The pilot of an underwater vehicle carries a small control box about the boat, often in gloves. It needs a carrying handle on its rear wall.

- The wall is plastic, 4 mm thick and 142 mm from the front one. The box is 160 mm wide and 70 mm high.
- Two M3 screws come through the wall from inside, 110 mm apart and 38 mm above the box's underside. They reach 6 mm beyond the outer face.
- A cable leaves the same wall midway between them, 20 mm above the underside, through a gland 21 mm across.
- The box weighs about 0.8 kg. Allow a 50 N pull if the cable snags while someone holds the handle.
- Four gloved fingers must fit.
- Salt air and spray, with no upkeep.

Five boxes are built a year.

A single bent rod does this with no joints. I take 6 mm round 316 stainless, which needs no coating in salt air.

The legs start 110 mm apart, to meet the screws, and then crank outward by 10 mm each, to 130 mm apart. The grip's centreline stands 50 mm off the wall. That leaves 124 mm between the legs and 47 mm behind the grip. The gland splits this into about 51 mm a side, which takes two gloved fingers each, as they need about 50 mm. Straight legs 110 mm apart would leave about 41 mm a side, 9 mm too little. The cranks end 30 mm off the wall. A gloved finger 25 mm thick that lies against the grip is widest at 47 − 12.5, or 34.5 mm off the wall, where the legs have their full width. The bends have a 12 mm centreline radius, twice the rod's diameter, so the rod bends without marked flattening.

With 50 N in the middle of a 130 mm span, taken as simply supported, the stress is 50 × 130/4 divided by 21.2 mm³, or 77 MPa. The cranks set each leg's 25 N off line by 10 mm, which adds 25 × 10 divided by 21.2 mm³, or 12 MPa, in the legs. Even together these are well under the steel's yield of about 205 MPa.

The rod is bent round 18 mm pins with its ends left long. Each end is then cut square and tapped M3, 7.5 mm deep, so the 6 mm of screw never bottoms. The first 10 mm of each leg are straight, and the drilled hole ends within them, at 9.5 mm. The 6 mm rod leaves 1.5 mm of wall round the thread.

CAD program (FreeCAD, mm):

```python
"""Hand box handle. Its origin is the middle of the box's underside; the rear wall's outer face is at y = 71."""

import FreeCAD as App
import Part
from FreeCAD import Vector
from math import cos, radians, tan

PORT, BIG_PORT = 11.11, 12.7  # 7/16-20 and 1/2-20 UNF threads, not used in this part
PITCH = {2: 0.4, 3: 0.5, 4: 0.7, 5: 0.8, 6: 1, 8: 1.25, 10: 0.75, PORT: 1.27, 12: 1, BIG_PORT: 1.27, 16: 1.5, 22: 1}
BOX_L = 142
# Cranked outward from the screws, so that two gloved fingers fit on each side of the gland
BOX_HANDLE_PATH = [(-55, BOX_L / 2, 38), (-55, BOX_L / 2 + 15, 38), (-65, BOX_L / 2 + 25, 38), (-65, BOX_L / 2 + 50, 38),
                   (65, BOX_L / 2 + 50, 38), (65, BOX_L / 2 + 25, 38), (55, BOX_L / 2 + 15, 38), (55, BOX_L / 2, 38)]
Y = Vector(0, 1, 0)


def bored(origin, normal, d, depth):
    """Through or flat-bottomed holes, down from a face."""
    return [Part.makeCylinder(d / 2, depth, origin, -normal)]


def drilled(origin, normal, d, depth):
    """Blind holes that end in the drill's point."""
    point = Part.makeCone(d / 2, 0, d / 2 / tan(radians(59)), origin - normal * depth, -normal)
    return bored(origin, normal, d, depth) + [point]


def tap_drill(m):
    return round(m - PITCH[m] + 0.02, 1)


def tapped(origin, normal, m, depth):
    """Blind threads; the tap drill runs two and a half pitches further."""
    return drilled(origin, normal, tap_drill(m), depth + 2.5 * PITCH[m]) + bored(origin, normal, m, depth)


def bent_line(corners, radius):
    points = [Vector(*corner) for corner in corners]
    edges = []
    start = points[0]
    for before, corner, after in zip(points, points[1:], points[2:]):
        back = (before - corner).normalize()
        ahead = (after - corner).normalize()
        half_turn = (-back).getAngle(ahead) / 2
        setback = radius * tan(half_turn)
        bend_start = corner + back * setback
        bend_end = corner + ahead * setback
        bend_middle = corner + (back + ahead).normalize() * (radius / cos(half_turn) - radius)
        edges.append(Part.LineSegment(start, bend_start).toShape())
        edges.append(Part.Arc(bend_start, bend_middle, bend_end).toShape())
        start = bend_end
    edges.append(Part.LineSegment(start, points[-1]).toShape())
    return Part.Wire(edges)


def swept(path, d, origin, direction):
    profile = Part.Wire([Part.makeCircle(d / 2, origin, direction)])
    return path.makePipeShell([profile], True, False)


piece = swept(bent_line(BOX_HANDLE_PATH, 12), 6, Vector(*BOX_HANDLE_PATH[0]), Y)
for end in (BOX_HANDLE_PATH[0], BOX_HANDLE_PATH[-1]):
    for tool in tapped(Vector(*end), -Y, 3, 7.5):
        piece = piece.cut(tool)

result = piece.removeSplitter()
Part.show(result)
```
